A servo motor's power leads come up through the top of its housing and must end at a side receptacle, protected to IP44. The datum is the centre of the seat, a flat 44 mm square. Looking from above with the motor's flange to the left, x runs right and y away from the cable side. M4 threads, 9 mm deep, lie at (−16, −16) and (16, 16). The leads rise at (4.5, 0), and the housing's earth screw is at (−9.5, 9). A gasket holds the foot 0.85 mm off the seat. The receptacle faces −y. Its flange is 41.3 mm square with four M3 screws 31.75 mm apart, and a gasket holds it 0.85 mm off the wall. Its barrel, 31.75 mm wide, reaches 10 mm behind the flange and so 9.15 mm into the wall, followed by solder cups. Seven 2.8 mm leads need slack inside, and the enclosure needs its own earth screw. It may stand 70 mm above the seat. Yearly quantity: 400.

The receptacle's flange sets the size. Above a 3 mm foot, its 41.3 mm leads to a box 47 mm high. The receptacle side overhangs the seat to y = −35, which keeps the barrel in front of the near screw.

The barrel sits in a 32.5 mm counterbore, 10 mm deep, and a 24 mm passage continues inward. Carried on at 32.5 mm, the bore would break into the screw hole at x = −16.

I sand cast it in A356 with the opening down, so the core leaves a 35 mm square room, 38 mm high, for the looped leads. The walls are about 4 mm at the foot. Two posts in opposite corners take the long M4 screws, whose heads sink into 6 mm notches in the top.

A pad on the ceiling carries the earth screw, which is driven from below while the box lies open. Foot and receptacle face are milled for the seals.

The part in CadQuery (millimetres):

```python
"""Power box.

X counts from the motor's flange face and Z from its shaft's axis: the centre of the seat is at (113.5, 0, 120).
"""

import math
import cadquery as cq

PITCH = {3: 0.5, 4: 0.7}
TAP_DRILL = {3: 2.5, 4: 3.3}
CLEARANCE = {4: 4.5}
DRILL_POINT = 140
DRAFT = 1
STOCK = 2.5  # on the machined faces of sand castings
GASKET_GAP = 0.85
FLANGE = 240
AXIS_H = FLANGE / 2
SIDE_STOCK = 1.5
SADDLE_W = 44
BOX_X, BOX_L, BOX_NEAR, BOX_TOP, BOX_FOOT_H = 113.5, 44, -35, 168, 3
BOX_FLOOR = AXIS_H + GASKET_GAP
BOX_SCREW = 16
NOTCH_R = 6
NOTCH_H = 6
BOX_ROOM, BOX_CEILING, BOX_POST_R = 35, 159, 5.5
BOND_AT, BOND_PAD_W, BOND_SPOT_D, BOND_THREAD = (109, 10, 154), 11.5, 12, 8  # the box's own earth screw
POWER_Z, POWER_HOLES, POWER_BACK, POWER_PANEL_HOLE, POWER_PASSAGE = 146.5, 31.75, 10, 32.5, 24
RECEPTACLE_THREAD = 8


def slope(length, angle=DRAFT):
    return length * math.tan(math.radians(angle))


def drill_depth(size, thread, spare=3):
    return thread + spare * PITCH[size]


def tapped(size, thread, spare=3):
    """A blind tapped hole below the origin, with the drill's point."""
    r, drill_r, depth = size / 2, TAP_DRILL[size] / 2, drill_depth(size, thread, spare)
    return (
        cq.Workplane("XZ")
        .polyline([
            (0, 0), (r, 0), (r, -thread), (drill_r, -thread), (drill_r, -depth),
            (0, -depth - slope(drill_r, 90 - DRILL_POINT / 2)),
        ])
        .close()
        .revolve(360, (0, 0, 0), (0, 1, 0))
        .val()
    )


BOX_SCREWS = [(-BOX_SCREW, -BOX_SCREW), (BOX_SCREW, BOX_SCREW)]  # from the box's centre


def box_room(inset=0):
    """The power box's opening, between the posts of its two screws."""
    h = BOX_ROOM / 2 - inset
    n = BOX_SCREW - BOX_POST_R - inset
    points = [(-n, -h), (h, -h), (h, n), (n, n), (n, h), (-h, h), (-h, -n), (-n, -n), (-n, -h)]
    return cq.Sketch().polygon(points).vertices().fillet(3)


BOX_PARTING = BOX_TOP + STOCK

# casting
bottom, near, chin = BOX_FLOOR - STOCK, BOX_NEAR - STOCK - 0.5, BOX_FLOOR + BOX_FOOT_H
far = SADDLE_W / 2 + 0.5
casting = (
    cq.Workplane("XY", origin=(BOX_X, (near + far) / 2, BOX_PARTING))
    .placeSketch(cq.Sketch().rect(BOX_L + 1, far - near).vertices().fillet(2))
    .extrude(bottom - BOX_PARTING, taper=DRAFT)
)

# the receptacle's side overhangs the foot
overhang = (
    cq.Workplane("XY")
    .box(2 * BOX_L, BOX_L, BOX_L, centered=(True, False, False))
    .translate((0, -BOX_L, -BOX_L))
    .rotate((0, 0, 0), (1, 0, 0), 2 * DRAFT)
    .translate((BOX_X, -SADDLE_W / 2, chin))
)
room_h = BOX_CEILING - bottom
room = (
    cq.Workplane("XY", origin=(BOX_X, 0, bottom))
    .placeSketch(box_room(), box_room(slope(room_h, 1.5 * DRAFT)).moved(cq.Location((0, 0, room_h))))
    .loft(ruled=True)
)
casting = (
    casting.cut(overhang)
    .cut(room)
    .edges(cq.selectors.BoxSelector(
        (BOX_X - BOX_L, -BOX_L, BOX_CEILING - 0.1), (BOX_X + BOX_L, BOX_L, BOX_CEILING + 0.1)))
    .fillet(2.5)
)

# pad of the earth screw
pad = (
    cq.Workplane("XY", origin=(BOND_AT[0], BOND_AT[1] + BOND_PAD_W / 4, BOX_CEILING + 1))
    .slot2D(1.5 * BOND_PAD_W, BOND_PAD_W, 90)
    .extrude(BOND_AT[2] - SIDE_STOCK - BOX_CEILING - 1, taper=1.5 * DRAFT)
)
casting = casting.union(pad)

# machined faces
box = casting.intersect(
    cq.Workplane("XY", origin=(BOX_X, BOX_NEAR, BOX_FLOOR))
    .box(2 * BOX_L, 2 * BOX_L, BOX_TOP - BOX_FLOOR, centered=(True, False, False))
)

# Four notches, two of them for the screw heads; the far two open to the corners.
notch_x = BOX_SCREW + NOTCH_R
near_notches = (
    cq.Workplane("XY", origin=(BOX_X, 0, BOX_TOP))
    .pushPoints([(-notch_x, -BOX_SCREW), (notch_x, -BOX_SCREW)])
    .slot2D(4 * NOTCH_R, 2 * NOTCH_R)
    .extrude(-NOTCH_H)
)
far_notches = (
    cq.Workplane("XY", origin=(BOX_X, 0, BOX_TOP))
    .pushPoints([(-notch_x, notch_x), (notch_x, notch_x)])
    .rect(4 * NOTCH_R, 4 * NOTCH_R)
    .extrude(-NOTCH_H)
    .edges("|Z")
    .fillet(NOTCH_R)
)
box = box.cut(near_notches).cut(far_notches)

box = (
    box.copyWorkplane(cq.Workplane("XY", origin=(BOX_X, 0, BOX_TOP)))
    .pushPoints(BOX_SCREWS)
    .hole(CLEARANCE[4])
)

# earth screw, from below
bond = cq.Plane(origin=BOND_AT, xDir=(1, 0, 0), normal=(0, 0, -1))
bond_hole = tapped(4, BOND_THREAD)
box = (
    box.cut(cq.Workplane(bond).circle(BOND_SPOT_D / 2).extrude(STOCK))
    .copyWorkplane(cq.Workplane(bond))
    .cutEach(lambda loc: bond_hole.moved(loc), True)
)

# side receptacle
panel = cq.Workplane("XZ", origin=(BOX_X, BOX_NEAR, POWER_Z))
panel_screw = tapped(3, RECEPTACLE_THREAD)
box = (
    box.copyWorkplane(panel)
    .cboreHole(POWER_PASSAGE, POWER_PANEL_HOLE, POWER_BACK, -BOX_NEAR - BOX_SCREW + BOX_POST_R + 1)
    .copyWorkplane(panel)
    .rarray(POWER_HOLES, POWER_HOLES, 2, 2)
    .cutEach(lambda loc: panel_screw.moved(loc), True)
)

result = box
```
